This is the right front leg of a workbench whose surface is 860 mm above the floor. Measured from the leg's outer corner, M8 bolts sit at 34 and 77 mm on both the front and the end face, 15 and 45 mm below the surface. They hold flat aprons 60 mm deep inside the leg, at the end face with a 2.5 mm edge plate in between. On the end face only, a brace 30 mm high lies inside the leg, centred 283 mm above the floor, with M8 bolts at the same 34 and 77 mm. A levelling foot stands 39 mm in from both faces, on a plate welded into the leg, and needs the lowest 26 mm free. The leg carries 3.6 kN down, and 125 N sideways at the foot. Knees pass beside it in a damp garage. Yearly need: 1,000.

Two flat faces at right angles have to meet aprons and bolts, so the leg is an angle folded from 2.5 mm S355 sheet, 87 mm each way and 834 mm long. It is laser cut, folded on a press brake, and powder coated once the foot plate is welded in.

Returns of 20 mm stiffen the free edges and turn the raw edge away from knees. They would foul the aprons and the brace, which lie flat on the inside. So they stop 60 mm below the top, and on the end face there is a 40 mm gap for the 30 mm brace. In those places a flat tab keeps the flange at its full 87 mm, so the outer bolts at 77 mm still have metal around them. Small round reliefs beside each tab keep the bends from tearing.

Sideways, 125 N x 0.83 m is 104 N m at the top, which the four bolts of one flange share at about 1 kN each.

The model, in FreeCAD:

```python
"""Right leg."""

import FreeCAD as App
import Part
from FreeCAD import Vector

HEAVY = 2.5
BOLT_HOLE = 9
HEIGHT = 860
APRON = 60
LEG, LEG_RETURN, LEG_Z = 87, 20, 26
BOLT_IN, BOLT_DOWN = (34, 77), (15, 45)  # from a leg's corner; from the work surface
BRACE_Z = 283
BRACE_NOTCH = 40

X, Y, Z = Vector(1, 0, 0), Vector(0, 1, 0), Vector(0, 0, 1)


def rounded(box, length, radius):
    """The box with its four edges of the given length filleted."""
    return box.makeFillet(radius, [e for e in box.Edges if abs(e.Length - length) < 1e-6])


def leg(*braced):
    """An angle with two returns. At the apron, and at the brace of each braced flange, a flat tab takes the return's place."""
    root = LEG - 2 * HEAVY
    length = HEIGHT - LEG_Z
    inside = rounded(Part.makeBox(root, root, length, Vector(HEAVY, HEAVY, LEG_Z)), length, HEAVY)
    opening = Part.makeBox(LEG, LEG, length, Vector(LEG_RETURN, LEG_RETURN, LEG_Z))
    angle = rounded(Part.makeBox(LEG, LEG, length, Vector(0, 0, LEG_Z)), length, 2 * HEAVY)
    angle = angle.cut(inside).cut(opening)
    for flange, along, inward in (("XZ", X, Y), ("YZ", Y, X)):
        tabs, rows = [(HEIGHT - (APRON - HEAVY) / 2, APRON - HEAVY)], [HEIGHT - v for v in BOLT_DOWN]
        reliefs = [HEIGHT - APRON + HEAVY / 2]  # slots beside the tabs keep the bends from tearing
        if flange in braced:
            tabs.append((BRACE_Z, BRACE_NOTCH - 2 * HEAVY))
            rows.append(BRACE_Z)
            reliefs += [BRACE_Z + side * (BRACE_NOTCH - HEAVY) / 2 for side in (-1, 1)]
        for z, high in tabs:
            size = along * (4 * HEAVY) + inward * LEG_RETURN + Z * (high + 2 * HEAVY)
            corner = along * root + Z * (z - high / 2 - HEAVY)
            notch = Part.makeBox(size.x, size.y, size.z, corner)
            size = along * (4 * HEAVY) + inward * HEAVY + Z * high
            corner = along * (root - 2 * HEAVY) + Z * (z - high / 2)
            tab = rounded(Part.makeBox(size.x, size.y, size.z, corner), HEAVY, 2)
            angle = angle.cut(notch).fuse(tab)
        bolts = [
            Part.makeCylinder(BOLT_HOLE / 2, HEAVY, along * u + Z * z, inward)
            for u in BOLT_IN
            for z in rows
        ]
        slots = [Part.makeCylinder(HEAVY / 2, HEAVY, along * root + Z * z, inward) for z in reliefs]
        angle = angle.removeSplitter().cut(bolts + slots)
    return angle.removeSplitter()


result = leg("XZ")
Part.show(result)
```
